Every positive plate of a lead-acid battery needs a metal frame inside it, to hold the active paste and collect its current.

1. The finished plate is 41.5 mm wide, 68.3 mm high and 2.7 mm thick. Paste is pressed in from both sides, must join through the frame, and must cover it on both faces.
2. A strap is cast onto the frame above the plate. The strap's underside is 5 mm above the plate's top edge, it is 3.5 mm thick, and its centreline is 15.75 mm to one side of the plate's middle. The frame must reach into it without coming through.
3. Current: 2.4 A per plate.
4. The charged product works in sulfuric acid. A first, dry lot for fitting is made to the same drawing from ordinary stocked metals, which don't include lead.
5. Quantity: 15 million a year.

Fifteen million a year calls for a progressive die, so the grid is punched from flat strip. The dry lot uses copper; the charged product needs lead-calcium-tin strip of the same 1.21 mm gauge, because copper would dissolve in the acid.

The outline fills the plate, 41.5 x 68.3 mm, with a 1.5 mm frame. Inside are 4 x 12 windows of about 8.9 x 4.5 mm, through which the two faces of paste join. The wires between them are 1 mm wide, or 0.83 of the thickness, near the least that punches cleanly. Corners are rounded to 0.7 mm. Paste covers each face by (2.7 - 1.21)/2 = 0.75 mm.

The lug is 4 mm wide and 7 mm high, so it enters the strap by 2 mm and leaves 1.5 mm of metal above it. Its section of 4.8 mm² carries 2.4 A at 0.5 A/mm².

The model, in build123d:

```python
"""Positive grid, drawn lying flat: the origin is the plate's centre, and +y is up toward the strap."""

from functools import cache
from build123d import *

FLOOR = 2.5
CELL_PITCH_Y = 46.5
POST_Y = 39
GRID_T = {"Positive": 1.21, "Negative": 0.76}  # stock gauges, buried in the paste
MAT_T = 2.7
PLATE_W, PLATE_TOP = 41.5, 73.5
PLATE_H = {"Positive": PLATE_TOP - FLOOR - MAT_T, "Negative": PLATE_TOP - FLOOR}  # the positive stands in its mat's fold
FRAME, WIRE, GRID_R = 1.5, 1, 0.7
COLUMNS, ROWS = 4, 12
LUG_W, LUG_H = 4, 7
LUG_OFFSET = POST_Y - CELL_PITCH_Y / 2


def windows(pole):
    """Width, height and places of a grid's windows."""
    pitch_x, pitch_y = (PLATE_W - 2 * FRAME + WIRE) / COLUMNS, (PLATE_H[pole] - 2 * FRAME + WIRE) / ROWS
    return pitch_x - WIRE, pitch_y - WIRE, GridLocations(pitch_x, pitch_y, COLUMNS, ROWS).local_locations


@cache
def make_grid(pole):
    width, height, places = windows(pole)
    with BuildPart() as grid:
        with BuildSketch() as outline:
            Rectangle(PLATE_W, PLATE_H[pole])
            with Locations((LUG_OFFSET, (PLATE_H[pole] + LUG_H) / 2)):
                Rectangle(LUG_W, LUG_H)
            fillet(outline.vertices(), GRID_R)
            with Locations(places):
                RectangleRounded(width, height, GRID_R, mode=Mode.SUBTRACT)
        extrude(amount=GRID_T[pole] / 2, both=True)
    return grid.part


result = make_grid('Positive')
```
